- Gives one of two driven wheels its grip as a light toy climbs a painted wall.
- Rim: 16.4 mm in diameter and 2.0 mm wide, with a flange of 17.6 mm on one side. Twelve small ribs stand up to 0.3 mm proud of it.
- The wheel's centre runs 10 mm from the wall.
- Beyond the rim's open edge there is 0.3 mm before the belly's slot.
- Load: about 1.05 N onto the wall (2.4 N of suction, less 0.3 N that a skid may take, shared by two wheels), with about 0.5 N of pull along it.
- It must go on without glue, and neither creep nor come off when the toy turns on the spot.
- 200,000 a year; clean indoor surfaces, no marks on paint.

A pull of 0.5 N under a load of 1.05 N needs a friction coefficient of about 0.5, so grip chooses the material: soft natural rubber, pressed in a mould parted round its middle.

The outside is 20 mm, which sets the wheel's centre 10 mm from the wall. The bore is 16.2 mm, 0.2 smaller than the rim, so the ring stretches on and stays tight. The rim's ribs press into it and stop it creeping.

It fills the rim's 2 mm width and leaves the gap to the slot open. The flange backs one side and still leaves 1.2 mm of rubber standing beyond it. Both outer edges are rounded at R0.5, so the tyre does not catch when the toy turns; a flat tread of 1 mm remains. Dust will lower the grip, and marking has to be tried on real paint.

The model, in FreeCAD:

```python
"""Tyre. z runs outward along the axle from the parting of the wheel's gear case: the rim's open edge is at z = 6.6, its flange at z = 8.6."""

import FreeCAD as App
import Part
from FreeCAD import Vector

WHEEL_D = 20
RIM_D = 16.4
TYRE_SPAN = (6.6, 8.6)


def peg(x, y, d, z0, z1):
    """A round boss, pin or hole from z0 to z1, d across."""
    return Part.makeCylinder(d / 2, abs(z1 - z0), Vector(x, y, z0), Vector(0, 0, z1 - z0))


z0, z1 = TYRE_SPAN
tyre = peg(0, 0, WHEEL_D, z0, z1)
tyre = tyre.makeFillet(0.5, [e for e in tyre.Edges if isinstance(e.Curve, Part.Circle)])
tyre = tyre.cut(peg(0, 0, RIM_D - 0.2, z0, z1))  # stretched over the rim and its ribs

result = tyre
Part.show(result)
```
